This fitting joins a drone's folding arm to its body. Datum: x outward from the fitting's front face, y across, z up from the arm's axis; mm.

- Body plates lie at z = 20 and −22, with M3 holes at x = −7, −27, −47 and y = ±14.5.
- The arm turns 90° down on a 5 mm pin at x = 9, z = −10. Its knuckle is 24.8 wide with washers.
- Extended, the arm bears on x = 0 from z = 14 to 19, 36 wide. Folded, it rests there below z = −17.
- A 6 mm latch bar lies across at x = −9, z = 6. It moves 8 inward and 3 outward. Its 4 mm guide rod runs inward; its spring bears at x = −28.
- Arm tongues, 21 wide, reach x = −12.
- Cable bushes need 19 × 12 holes at z = −4.5.
- A cable saddle, 11.6 wide, sits on the pin between the ears. To keep it from turning, its tail rests on the fitting at z = −12, reaching in to x = −5.
- Thrust: 108 N upward, 434 outside the pin.
- Room: 38 wide, 70 inward.
- 1,800 a year.

Thrust gives 108 N × 434 mm = 46.9 N m. The arm bears 26.5 mm above the pin, so face and pin each take 1.77 kN. I mill the block from 7075, for strength and for bores in line.

Two 6.5 mm side walls carry the load. Even if only their ends touch the arm, 65 mm² bears 27 MPa. Two 5.5 mm ears hold the pin at about 32 MPa. The plates react the moment over 42 mm: 1.1 kN each, or 186 N for each of six screws.

Between the walls, pockets open up and down for the cutter and save weight. Two 4 mm cross walls remain for the cable bushes, and both guide the latch rod so that it can't tilt. The latch slots are 6.1 mm high and allow the full 11 mm of movement. At the lower front a 9 mm thick sill takes the folded arm, and on its top the saddle's tail. The gap between the ears flares at their tips to lead the knuckle in.

CAD program (CadQuery, mm):

```python
"""Hinge block."""

from math import radians, tan
import cadquery as cq

PITCH = {3: 0.5, 4: 0.7}
LEAD_IN, PIN_LEAD_IN = 0.8, 0.4                # flare at the ears' tips, chamfer at the mouths of the pin bores
BLOCK_L, BLOCK_W, BLOCK_TOP, BLOCK_BOTTOM = 53, 36, 20, -22
BLOCK_SCREWS = [(x, y) for x in (-47, -27, -7) for y in (-14.5, 14.5)]
BLOCK_THREAD = 7.5
ROOM_W, ROOM_R, BLOCK_WALL = 23, 3.2, 4        # pockets
WEB_FRONT, SILL_T = -28, 9
MOUTH_TOP, MOUTH_BOTTOM, MOUTH_R = 14, -12, 2.7
SIDE_WINDOWS = [(-40.5, -1, 15, 16), (-14, -6.5, 18, 9)]     # x, z, length, height
WIRE_HOLE, WIRE_HOLE_Z = (19, 12), -4.5        # with its bush in, it passes an XT60 plug
PIVOT_X, PIVOT_Z, PIVOT_D = 9, -10, 5
EAR_R = 6
EAR_GAP = 25
LATCH_X = -9
LATCH_Z = 6
LATCH_TRAVEL = 8
LATCH_SLOT_W = 6.1
LATCH_WEAR = 3                                 # the first millimetre closes the play of slot and pivot, the rest follows wear
GUIDE_D = 4
BODY_H = BLOCK_TOP - BLOCK_BOTTOM


def tapped(d, depth):
    """A blind tapped hole down from z = 0, with its tap drill three pitches deeper."""
    core, deep = (d - PITCH[d]) / 2, depth + 3 * PITCH[d]
    profile = [(0, 0), (d / 2, 0), (d / 2, -depth), (core, -depth), (core, -deep), (0, -deep - core * tan(radians(20)))]
    return cq.Workplane("XZ").polyline(profile).close().revolve(360, (0, 0, 0), (0, 1, 0))


def rounded(length, width, r):
    """A rectangle with rounded corners."""
    return cq.Sketch().rect(length, width).vertices().fillet(r)


ears = (
    cq.Workplane("XZ", origin=(0, 0, PIVOT_Z))
    .slot2D(2 * (PIVOT_X + EAR_R), 2 * EAR_R)
    .extrude(BLOCK_W / 2, both=True)
)
body = (
    cq.Workplane("XY", origin=(-BLOCK_L / 2, 0, (BLOCK_TOP + BLOCK_BOTTOM) / 2))
    .box(BLOCK_L, BLOCK_W, BODY_H)
    .union(ears)
    .edges("|Y")
    .edges(cq.selectors.BoxSelector((-1, -1, PIVOT_Z - EAR_R - 1), (1, 1, PIVOT_Z + EAR_R + 1)))
    .fillet(1.6)
)

for x, z, length, height in SIDE_WINDOWS:
    body = body.cut(
        cq.Workplane("XZ", origin=(x, 0, z))
        .placeSketch(rounded(length, height, ROOM_R))
        .extrude(BLOCK_W, both=True)
    )
body = body.cut(
    cq.Workplane("XZ", origin=(LATCH_X + (LATCH_WEAR - LATCH_TRAVEL) / 2, 0, LATCH_Z))
    .slot2D(LATCH_TRAVEL + LATCH_WEAR + LATCH_SLOT_W, LATCH_SLOT_W)
    .extrude(BLOCK_W, both=True)
)
body = body.cut(
    cq.Workplane("XZ", origin=(PIVOT_X, 0, PIVOT_Z)).circle(PIVOT_D / 2).extrude(BLOCK_W, both=True)
)
body = (
    body.edges("%CIRCLE")
    .edges(cq.selectors.BoxSelector((PIVOT_X - 1, -BLOCK_W, PIVOT_Z - 1), (PIVOT_X + 1, BLOCK_W, PIVOT_Z + 1)))
    .chamfer(PIN_LEAD_IN)
)

# the gap between the ears, which opens toward their tips
tip, y = PIVOT_X + EAR_R, EAR_GAP / 2
half = [(0, y), (tip - LEAD_IN, y), (tip + LEAD_IN, y + 2 * LEAD_IN)]
body = body.cut(
    cq.Workplane("XY")
    .polyline([(px, -py) for px, py in half] + half[::-1])
    .close()
    .extrude(BODY_H, both=True)
)

for rear, front in ((-BLOCK_L + BLOCK_WALL, WEB_FRONT - BLOCK_WALL), (WEB_FRONT, -SILL_T)):
    body = body.cut(
        cq.Workplane("XY", origin=((rear + front) / 2, 0, 0))
        .placeSketch(rounded(front - rear, ROOM_W, ROOM_R))
        .extrude(BODY_H, both=True)
    )
# above the sill the front pocket is longer
body = body.cut(
    cq.Workplane("XY", origin=((WEB_FRONT - BLOCK_WALL) / 2, 0, 0))
    .placeSketch(rounded(-BLOCK_WALL - WEB_FRONT, ROOM_W, ROOM_R))
    .extrude(BODY_H)
)
body = body.cut(
    cq.Workplane("YZ", origin=(0, 0, (MOUTH_TOP + MOUTH_BOTTOM) / 2))
    .placeSketch(rounded(ROOM_W, MOUTH_TOP - MOUTH_BOTTOM, MOUTH_R))
    .extrude(-SILL_T - BLOCK_WALL)
)
body = body.cut(
    cq.Workplane("YZ", origin=(WEB_FRONT + 1, 0, WIRE_HOLE_Z))
    .placeSketch(rounded(*WIRE_HOLE, ROOM_R))
    .extrude(-BLOCK_L)
)
body = body.cut(
    cq.Workplane("YZ", origin=(WEB_FRONT + 1, 0, LATCH_Z)).circle(GUIDE_D / 2 + 0.1).extrude(-BLOCK_L)
)

screw_hole = tapped(3, BLOCK_THREAD)
for x, y in BLOCK_SCREWS:
    body = body.cut(screw_hole.translate((x, y, BLOCK_TOP)))
    body = body.cut(screw_hole.mirror("XY").translate((x, y, BLOCK_BOTTOM)))

result = body
```
